- Closes a servo's gear train, holds the output shaft's upper bearing and bolts the servo to a panel outdoors.
- Datum: servo floor z 0, case centre, x toward the motor.
- Panel: top face z 29.8, cut-out 41 x 21, four M4 screws on 49 x 10. Stall torque 4.9 N m.
- Middle case, 40 x 20, R2: top of its outside z 25.925; spigot 38.4 x 18.4, R1.5, up to 27.7; 0.7 cord O-ring; four M2 socket screws at (±17.6, ±7.6), heads seated at z 36, each with a 2 x 0.5 O-ring.
- Bearing, x −9.75: 13 x 3.5, underside z 35.6, up to 670 N. Shaft 5.99 with 6 x 0.7 O-ring. Horn starts at z 41.5.
- Gear pins: 2.5 at x 1, 2 at x 10, tops z 39.7; gears end at 35.4 and need 0.1 float.
- Wheels: 16.8 at x −9.75 to z 31.8; 14.2 at x 1 to 35.4; 14.2 at x 10 to 25.5.
- 1,500 a year.

Bearing and lugs belong in one piece, so the upper bearing's load reaches the panel without crossing a joint. I mill it from 6061-T6 and anodise it; 1,500 a year doesn't repay a casting die when the seats need machining anyway.

The gear chamber is 17.8 mm wide. That leaves 0.5 mm round the largest wheel and 1.1 mm of wall. The bearing presses into a 12.99 mm seat, with a relief above so that only its outer ring touches. Over it, a 7.2 mm groove squeezes the shaft's O-ring.

The pins slip into holes that reach z 40.3, higher than the 39.7 mm top face, so a tapered pad closes them. A boss round each pin limits the gears' float. A curved channel round these bosses lightens the roof.

The lugs are 2.5 mm thick. At stall each screw takes 4.9 / (4 x 0.025) = 49 N. A 0.55 mm chamfer in the lower rim forms the case seal's gland.

CAD program (CadQuery, mm):

```python
"""Gear cover."""

import math
import cadquery as cq

OUTPUT_X = -9.75
CENTRE_X = 1  # first and third gear
MOTOR_X = 10  # motor and second gear
LENGTH, WIDTH, CORNER_R = 40, 20, 2
UPPER_JOINT = 26.1
SEAL_GAP = 0.35
SEAL_CHAMFER = 0.55
SPIGOT_INSET, SPIGOT_R, SPIGOT_PLAY = 0.8, 1.5, 0.03  # the middle case's spigot enters this cover
SPIGOT_TOP = 27.7
LEAD_IN = 0.3
SCREW_X = 17.6
SCREW_Y = 7.6
SCREW_CLEAR = 2.2
SCREW_SEAL_D = 3.2
SCREW_SEAL_DEPTH = 0.4
COVER_BOTTOM = UPPER_JOINT + SEAL_GAP / 2
COVER_TOP, COVER_CHAMFER = 39.7, 0.5
LUG_SPAN, LUG_BOTTOM, LUG_TOP, LUG_R, LUG_CHAMFER = 54.5, 29.8, 32.3, 1.5, 0.2
LUG_HOLE, LUG_PITCH_X, LUG_PITCH_Y, LUG_SLOT = 5, 49, 10, 2.5
LUG_CHAMFER_START = 22.3
RECESS_FLOOR, RECESS_R, RECESS_BLEND, RECESS_CHAMFER = 36, 2.7, 0.8, 0.2
NOTCHES, NOTCH_PITCH, NOTCH_WIDTH, NOTCH_FLOOR = 6, 5, 3.2, 39.1
NOTCH_FIRST_TIP, NOTCH_GROWTH = 8, 0.76
PAD_TOP, PAD_END_X, PAD_END_R, PAD_CHAMFER, PAD_CHAMFER_START = 41.1, 13, 2.8, 0.4, -5.2
BOSS_D, BOSS_TOP, SHAFT_HOLE = 13, 41.5, 6.3
CHAMBER_R, CHAMBER_TOP = 8.9, 35.1
POCKET_R, POCKET_TOP, PIN_HOLE_TOP = 7.4, 35.7, 40.3  # the holes take the pins at their greatest length
CHANNEL_R, CHANNEL_WIDTH, CHANNEL_START, CHANNEL_TOP = 5, 4.6, -1, 38.3  # lightens the roof, round the rib that holds the pins
SHAFT_SEAL_GROOVE = 7.2
SHAFT_SEAL_HEIGHT = 0.9
LIGHT_PRESS = 0.01
SLIP = 0.01
TRAIN_TOP = 35.4
LONG_PIN_D = 2.5
SHORT_PIN_D = 2
END_FLOAT = 0.1
THRUST_D = 3.4
UPPER_BEARING, UPPER_BEARING_Z = (6, 13, 3.5), 35.6  # bore, outside, width
BEARING_RELIEF_D = 11.2
BEARING_RELIEF = 0.2
CORNERS = [(i * SCREW_X, j * SCREW_Y) for i in (-1, 1) for j in (-1, 1)]
LUG_HOLES = [(i * LUG_PITCH_X / 2, j * LUG_PITCH_Y / 2) for i in (-1, 1) for j in (-1, 1)]
NOTCH_TIPS = [((k - (NOTCHES - 1) / 2) * NOTCH_PITCH, NOTCH_FIRST_TIP - k * NOTCH_GROWTH) for k in range(NOTCHES)]
PINS = [(CENTRE_X, LONG_PIN_D), (MOTOR_X, SHORT_PIN_D)]
THRUST_TOP = TRAIN_TOP + END_FLOAT
UPPER_BEARING_TOP = UPPER_BEARING_Z + UPPER_BEARING[2]


def polar(radius, degrees):
    return radius * math.cos(math.radians(degrees)), radius * math.sin(math.radians(degrees))


def level(z):
    return cq.Workplane("XY", origin=(0, 0, z))


def rounded_block(length, width, radius, bottom, top):
    return level(bottom).rect(length, width).extrude(top - bottom).edges("|Z").fillet(radius)


def cylinder(x, d, bottom, top):
    return level(bottom).moveTo(x, 0).circle(d / 2).extrude(top - bottom)


def stadium(radius, bottom, top, start=OUTPUT_X):
    """Round-ended, from a shaft line to the motor's."""
    return (
        level(bottom)
        .center((start + MOTOR_X) / 2, 0)
        .slot2D(MOTOR_X - start + 2 * radius, 2 * radius)
        .extrude(top - bottom)
    )


def recessed_block(radius, bottom, top):
    """The case's outline with room for a screw head taken out of each corner."""
    recesses = (
        level(bottom)
        .rarray(2 * (SCREW_X + radius), 2 * (SCREW_Y + radius), 2, 2)
        .rect(4 * radius, 4 * radius)
        .extrude(top - bottom)
        .edges("|Z")
        .fillet(radius)
    )
    return (
        level(bottom)
        .rect(LENGTH, WIDTH)
        .extrude(top - bottom)
        .cut(recesses)
        .edges("|Z and (>X or <X or >Y or <Y)")
        .fillet(RECESS_BLEND)
    )


def pad_outline():
    tangent = math.degrees(math.acos((BOSS_D / 2 - PAD_END_R) / (PAD_END_X - OUTPUT_X)))

    def on(x, radius, degrees):
        dx, dy = polar(radius, degrees)
        return x + dx, dy

    return (
        level(COVER_TOP)
        .moveTo(*on(OUTPUT_X, BOSS_D / 2, tangent))
        .threePointArc(on(OUTPUT_X, BOSS_D / 2, 180), on(OUTPUT_X, BOSS_D / 2, -tangent))
        .lineTo(*on(PAD_END_X, PAD_END_R, -tangent))
        .threePointArc(on(PAD_END_X, PAD_END_R, 0), on(PAD_END_X, PAD_END_R, tangent))
        .close()
    )


def channel_outline():
    outer, inner = CHANNEL_R + CHANNEL_WIDTH / 2, CHANNEL_R - CHANNEL_WIDTH / 2
    end = CHANNEL_START - CHANNEL_WIDTH / 2
    return (
        level(CHAMBER_TOP)
        .moveTo(CHANNEL_START, -outer)
        .lineTo(MOTOR_X, -outer)
        .threePointArc((MOTOR_X + outer, 0), (MOTOR_X, outer))
        .lineTo(CHANNEL_START, outer)
        .threePointArc((end, CHANNEL_R), (CHANNEL_START, inner))
        .lineTo(MOTOR_X, inner)
        .threePointArc((MOTOR_X + inner, 0), (MOTOR_X, -inner))
        .lineTo(CHANNEL_START, -inner)
        .threePointArc((end, -CHANNEL_R), (CHANNEL_START, -outer))
        .close()
    )


def lead_in(x, z, d, size=LEAD_IN):
    """The chamfer at the mouth of a bore that opens down at height z."""
    return cq.Solid.makeCone(d / 2 + size, d / 2 - size, 2 * size, cq.Vector(x, 0, z), cq.Vector(0, 0, 1))


cover = recessed_block(RECESS_R, RECESS_FLOOR, COVER_TOP).faces(">Z").edges().chamfer(COVER_CHAMFER)

# body, with its corners chamfered under the screw heads
chamfer_bottom = level(RECESS_FLOOR - RECESS_CHAMFER)
body = (
    rounded_block(LENGTH, WIDTH, CORNER_R, COVER_BOTTOM, RECESS_FLOOR)
    .faces(">Z")
    .edges()
    .chamfer(RECESS_CHAMFER)
    .union(chamfer_bottom.rect(LENGTH - 2 * CORNER_R, WIDTH).extrude(RECESS_CHAMFER))
    .union(level(RECESS_FLOOR - RECESS_CHAMFER).rect(LENGTH, WIDTH - 2 * CORNER_R).extrude(RECESS_CHAMFER))
)
cover = cover.union(body)

# lugs
lugs = (
    rounded_block(LUG_SPAN, WIDTH, LUG_R, LUG_BOTTOM, LUG_TOP)
    .faces(">Z")
    .edges()
    .chamfer(LUG_CHAMFER)
    .union(level(LUG_BOTTOM).rect(2 * LUG_CHAMFER_START, WIDTH).extrude(LUG_TOP - LUG_BOTTOM))
    .copyWorkplane(level(LUG_TOP))
    .pushPoints(LUG_HOLES)
    .cskHole(LUG_HOLE, LUG_HOLE + 2 * LUG_CHAMFER, 90)
)
lug_slots = (
    level(LUG_BOTTOM)
    .rarray(LUG_SPAN, LUG_PITCH_Y, 2, 2)
    .rect(LUG_SPAN - LUG_PITCH_X, LUG_SLOT)
    .extrude(LUG_TOP - LUG_BOTTOM)
)
cover = cover.union(lugs.cut(lug_slots))

# notches along both edges
notches = (
    level(NOTCH_FLOOR)
    .pushPoints([(x, side * (tip + WIDTH / 4)) for x, tip in NOTCH_TIPS for side in (-1, 1)])
    .slot2D(WIDTH / 2, NOTCH_WIDTH, 90)
    .extrude(COVER_TOP - NOTCH_FLOOR)
)
cover = cover.cut(notches)

# tapered pad and round boss
pad = pad_outline().extrude(PAD_TOP - COVER_TOP)
square = pad.intersect(
    level(COVER_TOP).center(PAD_CHAMFER_START - LENGTH / 2, 0).rect(LENGTH, WIDTH).extrude(PAD_TOP - COVER_TOP)
)
pad = (
    pad.faces(">Z")
    .edges()
    .chamfer(PAD_CHAMFER)
    .union(square)
    .union(cylinder(OUTPUT_X, BOSS_D, PAD_TOP, BOSS_TOP))
)
cover = cover.union(pad)

# socket for the middle case, and the gear chamber
socket_inset = SPIGOT_INSET - SPIGOT_PLAY
cover = cover.cut(
    rounded_block(
        LENGTH - 2 * socket_inset, WIDTH - 2 * socket_inset, SPIGOT_R + SPIGOT_PLAY, COVER_BOTTOM, SPIGOT_TOP
    )
)
rim = cover.faces("<Z").val().innerWires()[0]
cover = cover.newObject(rim.Edges()).chamfer(SEAL_CHAMFER)
cover = cover.cut(stadium(CHAMBER_R, SPIGOT_TOP, CHAMBER_TOP))

# pocket of the third wheel and the second pinion, with a thrust boss round each pin
cover = cover.cut(stadium(POCKET_R, CHAMBER_TOP, POCKET_TOP, CENTRE_X))
cover = cover.cut(channel_outline().extrude(CHANNEL_TOP - CHAMBER_TOP))
for x, d in PINS:
    cover = (
        cover.union(cylinder(x, THRUST_D, THRUST_TOP, POCKET_TOP))
        .cut(cylinder(x, d + SLIP, THRUST_TOP, PIN_HOLE_TOP))
        .cut(lead_in(x, THRUST_TOP, d + SLIP, LEAD_IN / 2))
    )

# bearing seat, its relief, seal groove and shaft hole
for d, top in (
    (UPPER_BEARING[1] - LIGHT_PRESS, UPPER_BEARING_TOP),
    (BEARING_RELIEF_D, UPPER_BEARING_TOP + BEARING_RELIEF),
    (SHAFT_SEAL_GROOVE, UPPER_BEARING_TOP + SHAFT_SEAL_HEIGHT),
    (SHAFT_HOLE, BOSS_TOP),
):
    cover = cover.cut(cylinder(OUTPUT_X, d, CHAMBER_TOP, top))
cover = cover.cut(lead_in(OUTPUT_X, CHAMBER_TOP, UPPER_BEARING[1]))
cover = (
    cover.copyWorkplane(level(RECESS_FLOOR))
    .pushPoints(CORNERS)
    .cboreHole(SCREW_CLEAR, SCREW_SEAL_D, SCREW_SEAL_DEPTH)
)

result = cover
```
